- Carries charging current from a contact plate on a robot's nose, through an insulating panel, to a cable lug behind it.
- Datum: the panel's front face. The plate, 3 mm copper, lies on it.
- The panel is 10 mm thick plastic with a Ø14.5 hole for this part.
- Behind sits a ring lug, 11 mm wide and 2 mm thick, then a spring washer of Ø14.
- One M6 screw runs through the whole stack and clamps it.
- Current: 27 A for hours at a time.
- The clamp must not loosen if the plastic creeps.
- Outdoors: dew, rain, fertiliser dust.
- 300 a year.

The clamp has to run through metal only, so the post is longer than the panel is thick: 11 mm against 10. Plate, post and lug then press on each other, and the plastic carries none of the screw's force.

I turn it from copper bar. Ø14 drops into the Ø14.5 hole with 0.25 mm all round, and a 6.6 mm bore passes the M6 screw. That leaves 120 mm² of copper. Over 11 mm its resistance is about 1.6 µΩ, so 27 A makes roughly a milliwatt; the joints matter more than the post. Its flat ends are wider than the lug's ring, which therefore bears all round. Nickel plating keeps those faces from tarnishing in the wet. A 0.5 mm chamfer on both outer edges helps it into the hole, and it fits either way round.

The model, in CadQuery:

```python
"""Terminal post."""

import cadquery as cq

CLEAR = {3: 3.2, 4: 4.5, 5: 5.5, 6: 6.6, 8: 9, 10: 10.5, 12: 12.5}  # holes for screws
LEAD = 0.5  # lead-in chamfer
INSULATOR_T = 10
TERMINAL_D = 14
TERMINAL_L = INSULATOR_T + 1

d = TERMINAL_D
hole = CLEAR[6]
length = TERMINAL_L
edge = LEAD

spacer = (
    cq.Workplane("XY")
    .circle(d / 2)
    .extrude(length)
    .faces("<Z or >Z")
    .edges()
    .chamfer(edge)
    .faces(">Z")
    .workplane()
    .hole(hole)
)

result = spacer
```
